Background: a robot's drive wheel sits midway between two ball bearings on a 20 mm axle. Something has to keep the distance on each side and pass on the clamping force of the screw in the axle's end.

Requirements:
- The bearing's inner face and the wheel hub's face are 21 mm apart.
- The bearing is a 6004; its inner ring is 27 mm across at the face. The outer ring and seal stand still and must not be touched.
- The hub is of aluminium 6061-T6. Its bore has a 0.5 mm chamfer, so its flat starts at 21 mm diameter. A keyway 6 mm wide cuts through that flat, out to 12.7 mm from the axis.
- Axial clamping force: up to 9 kN. The axle takes all bending, and keys take the torque.
- It must slide on by hand.
- Dry, indoors, slow turning.
- 240 a year are needed.

This is a plain tube, 21 mm long, and its outside diameter is the real choice. It has to stay on the inner ring, 27 mm across, yet offer the soft hub enough face. I take 26 mm.

With its edges broken by 0.3 mm, it touches the hub between 21 and 25.4 mm diameter, about 147 mm² without the keyway. At 9 kN that presses with 61 MPa, about a quarter of what 6061-T6 yields at. A 23 mm sleeve would touch on about 43 mm² and press with some 210 MPa, too near that limit for a joint that has to stay tight.

The bore is 20.2 mm, loose on the axle, so it goes on by hand and the end faces alone decide how it sits. I turn it from C45 bar and part it off, with both faces square to the bore, because a crooked face would tilt the bearing's inner ring. Blackening is enough against rust indoors.

The model, in FreeCAD:

```python
"""Axle sleeve."""

import FreeCAD as App
import Part
from FreeCAD import Vector

WHEEL_W = 50
CHEEK_IN = 46
AXLE_SHOULDER = 26

length = CHEEK_IN - WHEEL_W / 2
part = Part.makeCylinder(AXLE_SHOULDER / 2, length).cut(Part.makeCylinder(20.2 / 2, length))
part = part.makeChamfer(0.3, [e for e in part.Edges if isinstance(e.Curve, Part.Circle)])

result = part
Part.show(result)
```
